- Gives a rotary switch two rest positions 60° apart. The handle must not rest between them, and its peak torque must be 0.5 to 1.5 Nm.
- Datum: shaft axis and the chamber's mid-plane, seen from the front at off.
- Shaft: 7 mm square, flats level and upright; on is clockwise.
- Two opposite sprung rollers, 4 mm thick, on a line falling 30° to the right. Centres rest 10.3 mm from the axis and can lift 2.8 mm. Each presses with 33 N at rest, 49 N lifted.
- Roller slides: cheeks 8.7 mm apart, reaching in to 7.28 mm from the axis.
- Chamber: 12.5 mm high, free to 11.7 mm radius except for 8 mm bosses 14 mm above and below the axis. Each end wall has a 12.6 mm bore, usable for 2 mm.
- Turning off, the contact springs also resist, from 54° to 19°.
- Separate stops take the handle's twist.
- 5 million greased cycles, −25 to +55 °C; 30,000 a year.

Two opposite rollers cancel each other's side push, so the wheel has the same track twice. I mould it in glass-filled PA6, gated on the back, where no roller runs.

Each hollow has flanks at 46° to the radius and a 1 mm root. The 2 mm roller radius cannot reach the root, so the roller seats on both flanks without play.

Lifting both rollers takes 2 × 41 N × 2.8 mm = 0.23 J. The crest lies 25° from off, which gives a mean of 0.53 Nm turning on. Turning off, the climb is spread over 35°, a mean of 0.38 Nm, because the contact springs resist there too. The crest is rounded to only 1 mm to keep the dead spot short. I still estimate about 3° near 21°, so "no resting between" is not fully met.

The teeth are 7.6 mm thick, 0.55 mm clear of each cheek. The 13.8 mm hub passes inside the cheeks, and 12.2 mm journals run in the bores. A core hole behind each tooth leaves about 2 mm to the crest.

The part in build123d (millimetres):

```python
"""Star wheel. Two hollows for each roller. The tooth between them is gentler on the side climbed when turning off, where the contact springs resist too, to even the torque"""

from build123d import *

DRAFT, WALL, END_PLAY = 0.75, 2, 0.15
THROW = 60
SQUARE = 7.15
SQUARE_R = 0.4
JOURNAL = 12.2
SLEEVE = 13.7
DETENT_TURN = -30
STAR_BACK = 7.8
STAR_ROOT = 7.5
STAR_FLANK = 46
STAR_H = 7.6
STAR_CREST, CREST_TURN, CREST_R, FLANK_OFF, FLANK_ON, FLANK_END = 11.2, 24, 1, 2.9, 3.8, 2.7
SLIDE = 12
CUT = Mode.SUBTRACT


def level(z):
    return Plane.XY.offset(z)


def polar(r, angle):
    return Vector(r, 0).rotate(Axis.Z, angle)


def turned(corners):
    return corners + [(-x, -y, r) for x, y, r in corners]


def blank(outline):
    """A face from its corners (x, y, radius)."""
    with BuildSketch(mode=Mode.PRIVATE) as s:
        Polygon(*[c[:2] for c in outline], align=None)
        for x, y, r in outline:
            if r:
                fillet(s.vertices().sort_by_distance((x, y, 0))[0], r)
    return s.sketch


def square_hole():
    """Takes the shaft; narrowest in the middle, so that the piece floats on it."""
    with BuildPart(mode=Mode.PRIVATE) as p:
        with BuildSketch():
            RectangleRounded(SQUARE, SQUARE, SQUARE_R)
        extrude(amount=10, both=True, taper=-DRAFT)
    return p.part


off, on = polar(STAR_ROOT, 0), polar(STAR_ROOT, THROW)
track = [(off + polar(FLANK_END, -STAR_FLANK), 0.5), (off, 1), (off + polar(FLANK_OFF, STAR_FLANK), 5), (polar(STAR_CREST, CREST_TURN), CREST_R),
         (on + polar(FLANK_ON, THROW - STAR_FLANK), 3), (on, 1), (on + polar(FLANK_END, THROW + STAR_FLANK), 0.5), (polar(STAR_BACK, 90 + THROW / 2), 5)]
with BuildPart() as p:
    with BuildSketch(level(-STAR_H / 2)):
        add(blank(turned([(v.X, v.Y, r) for v, r in track])), rotation=DETENT_TURN)
    extrude(amount=STAR_H)
    with BuildSketch(level(-STAR_H / 2)):  # coring
        with PolarLocations(SLEEVE / 2, 2):
            Circle(2.1)
    extrude(amount=STAR_H, taper=-DRAFT, mode=CUT)
    with BuildSketch():
        Circle(SLEEVE / 2 + 0.05)
    extrude(amount=SLIDE / 2, both=True, taper=DRAFT)
    Cylinder(JOURNAL / 2, SLIDE + 2 * (WALL + END_PLAY))
    add(square_hole(), mode=CUT)

result = p.part
```
